Please design a weather cover for a row of USB sockets set flush in the lid of an outdoor power station. Take the hinge axis as datum: x along it, y outward, z up.

- Lid top: z = -4. The lid's rounded edge falls away to its end wall, at about y = 83. Ribs on that wall reach out to y = 88 and up to z = -18.
- Sockets: a 72 x 12 mm opening centred at y = 43, with flush steel screw heads at x = ±42, y = 43.
- Hinge lugs: inner faces at x = ±77.3, with 3 mm pins reaching 6.5 mm inward.
- Drone blades sweep over the station at z = 62. The open cover must not reach them, whatever the user does.

It is opened with one thumb, must stay shut when the station is carried, and should shed rain over the lid's edge. 200 a year.

The blades decide where the hinge lies. On the brief's axis, a cover that reaches past the lid's edge would hit them at 90°. Heels that meet the lid at 45° would hold its highest point 6 mm under the blades, but not if someone pulls on it. They would bear only 4.5 mm behind the axis, so the play round the pins would let the lip rise 2 mm, and a pull of about 15 N at the lip would bend the 3 mm sheet through the rest.

So I put the hinge 33 mm outward of the brief's axis, 10 mm from the sockets' middle. No point of the cover lies more than 59 mm from the hinge's axis, so it passes 3 mm under the blades at any angle. A finger on its lip would not, so it may be opened and shut only while the rotors stand still. The lugs and their screw holes in the lid must move outward by the same 33 mm, which I ask of their designer.

The heels stop the cover at 135°, where it leans back and stays open by its own weight. At 15 mm above the axis, its sheet is then 20 mm from the sockets' middle. At 100° it would be 9 mm, with no room for a finger behind a plug.

I sinter it from PA12: hinge barrel, heels, feet and magnet pockets come in one piece without a mould. The sheet is 3 mm thick and 154 mm wide, and turns down over the lid's edge on a 13 mm inner radius, so water drips outside. The barrel is 6.8 mm, with 3.3 mm holes for the pins. It lies 0.6 mm above the lid and ends 0.6 mm short of the sockets' opening, so water on the lid can creep under it; the sockets are sealed to IP67 and bear that.

Two 6 x 2 mm magnets sit over the steel screw heads and hold it shut, so it needs no latch. They act 10 mm from the hinge's axis, where on the brief's axis it would be 43, and the lip opens with about a third of the force. That still holds the cover when the station is carried: its 33 g, centred 26 mm from the axis, ask less than 1 N of them. Two small feet rest on the lid, and a dimple in the lip takes the thumb.

The part in build123d (millimetres):

```python
"""Port flap. Its origin is on its hinge, 33 outward of the brief's axis; outward, the brief's +y, is -y here."""

import math
from build123d import *

X, Y, Z = Vector(1, 0, 0), Vector(0, 1, 0), Vector(0, 0, 1)
SIDES = (-1, 1)
CASE_Y = 222
LID_HEIGHT = 52
PORT_Y = -182
HUB_SCREWS = ((-42, 0), (42, 0))
FLAP_X, FLAP_HINGE_Y, FLAP_HINGE_Z = 77, -172, 56  # so near the lid's edge that the flap passes under the aircraft's blades at any angle
FLAP_PIN = 3
FLAP_MAGNET = (6, 2)
FLAP_OPENS = 135  # it leans back, so that a finger fits behind a plug
CUT, KEEP = Mode.SUBTRACT, Mode.INTERSECT
PLANES = {"x": (Plane.YZ, X), "y": (Plane.XZ, Y), "z": (Plane.XY, Z)}


def polar(r, angle):
    return r * math.cos(math.radians(angle)), r * math.sin(math.radians(angle))


def facing(at, way, x=None):
    """The place whose z points along way."""
    way = Vector(way).normalized()
    return Plane(origin=at, x_dir=x or (X if abs(way.Z) > 0.999999 else Z.cross(way)), z_dir=way).location


def outline(points):
    """A flat face through corners (u, v) or (u, v, radius)."""
    corners, ends, edges = [Vector(p[:2]) for p in points], [], []
    for k, (p, corner) in enumerate(zip(points, corners)):
        back, on = (corners[k - 1] - corner).normalized(), (corners[(k + 1) % len(points)] - corner).normalized()
        r, half = p[2] if len(p) > 2 else 0, math.radians(back.get_angle(on)) / 2
        ends.append((corner + back * r / math.tan(half), corner + (back + on).normalized() * (r / math.sin(half) - r), corner + on * r / math.tan(half)))
    for k, (a, mid, b) in enumerate(ends):
        if (a - ends[k - 1][2]).length > 1e-6:
            edges.append(Edge.make_line(ends[k - 1][2], a))
        if (a - b).length > 1e-6:
            edges.append(Edge.make_three_point_arc(a, mid, b))
    return Face(Wire(edges))


def rectangle(us, vs, r=0):
    return [(us[0], vs[0], r), (us[1], vs[0], r), (us[1], vs[1], r), (us[0], vs[1], r)]


def about(centre, size):
    return centre - size / 2, centre + size / 2


def prism(axis, points, span, mode=Mode.ADD, at=Location()):
    """An outline extruded along an axis; its corners are (y, z), (x, z) or (x, y)."""
    plane, way = PLANES[axis]
    face = (at * Pos(way * min(span)) * plane.location) * outline(points)
    return extrude(face, abs(span[1] - span[0]), dir=(at * Pos(way)).position - at.position, mode=mode)


def block(xs, ys, zs, mode=Mode.ADD, r=0, at=Location()):
    return prism("z", rectangle(xs, ys, r), zs, mode, at)


def rounds(points, way, d, length, mode=Mode.ADD, at=Location()):
    """Round bosses, or holes, from each point along way."""
    return extrude([at * facing(p, way) * Face(Wire.make_circle(d / 2)) for p in points], length, mode=mode)


def holes(points, way, d, depth, at=Location()):
    return rounds(points, way, d, depth, CUT, at)


def beside(points, gap, closed=False):
    """The polyline that runs at a gap to the left of this one."""
    points, out = [Vector(p[:2]) for p in points], []
    for k, p in enumerate(points):
        runs = [b - a for a, b, there in ((points[k - 1], p, closed or k), (p, points[(k + 1) % len(points)], closed or k < len(points) - 1)) if there]
        lefts = [Z.cross(run).normalized() for run in runs]
        mitre = (lefts[0] + lefts[-1]).normalized()
        out.append(tuple(p + mitre * gap / mitre.dot(lefts[0]))[:2])
    return out


def folded(path, thick, r):
    """The section of a bent sheet that has path as one face and its metal to the left of it."""
    turns = [0, *((Vector(b) - Vector(a)).cross(Vector(c) - Vector(b)).Z for a, b, c in zip(path, path[1:], path[2:])), 0]
    face = [(*p, turn and (r + thick if turn > 0 else r)) for p, turn in zip(path, turns)]
    back = [(*p, turn and (r if turn > 0 else r + thick)) for p, turn in zip(beside(path, thick), turns)]
    return face + back[::-1]


FLAP_MAGNETS = [(x, PORT_Y + y - FLAP_HINGE_Y, LID_HEIGHT - FLAP_HINGE_Z) for x, y in HUB_SCREWS]  # on the USB outlet's screws

lip, under = -CASE_Y - 2.5 - FLAP_HINGE_Y, LID_HEIGHT + 0.6 - FLAP_HINGE_Z
heel = polar(6, FLAP_OPENS - math.degrees(math.asin((FLAP_HINGE_Z - LID_HEIGHT) / 6)))
with BuildPart() as flap:
    prism("x", folded([(lip - 1, -20), (lip, under), (0, under)], 3, 13), (-FLAP_X, FLAP_X))
    prism("y", rectangle((-FLAP_X, FLAP_X), (-17, 10), 4), (lip - 10, 5), KEEP)
    rounds([(-FLAP_X, 0, 0)], X, 6.8, 2 * FLAP_X)
    for side in SIDES:
        prism("x", [(2, 0), heel, (-2.5, heel[1], 1), (-3, 0)], about(side * 66, 10))  # stands on the barrel, and stops the open flap
        block(about(side * 72, 4), (-27, -21), (under - 0.6, under + 1))  # rests on the lid
        holes([(side * FLAP_X, 0, 0)], -side * X, FLAP_PIN + 0.3, 9)
    holes(FLAP_MAGNETS, Z, FLAP_MAGNET[0] + 0.3, FLAP_MAGNET[1])
    with Locations((0, lip - 12.4, -10)):
        Sphere(11, mode=CUT)  # thumb dimple

result = flap.part
```
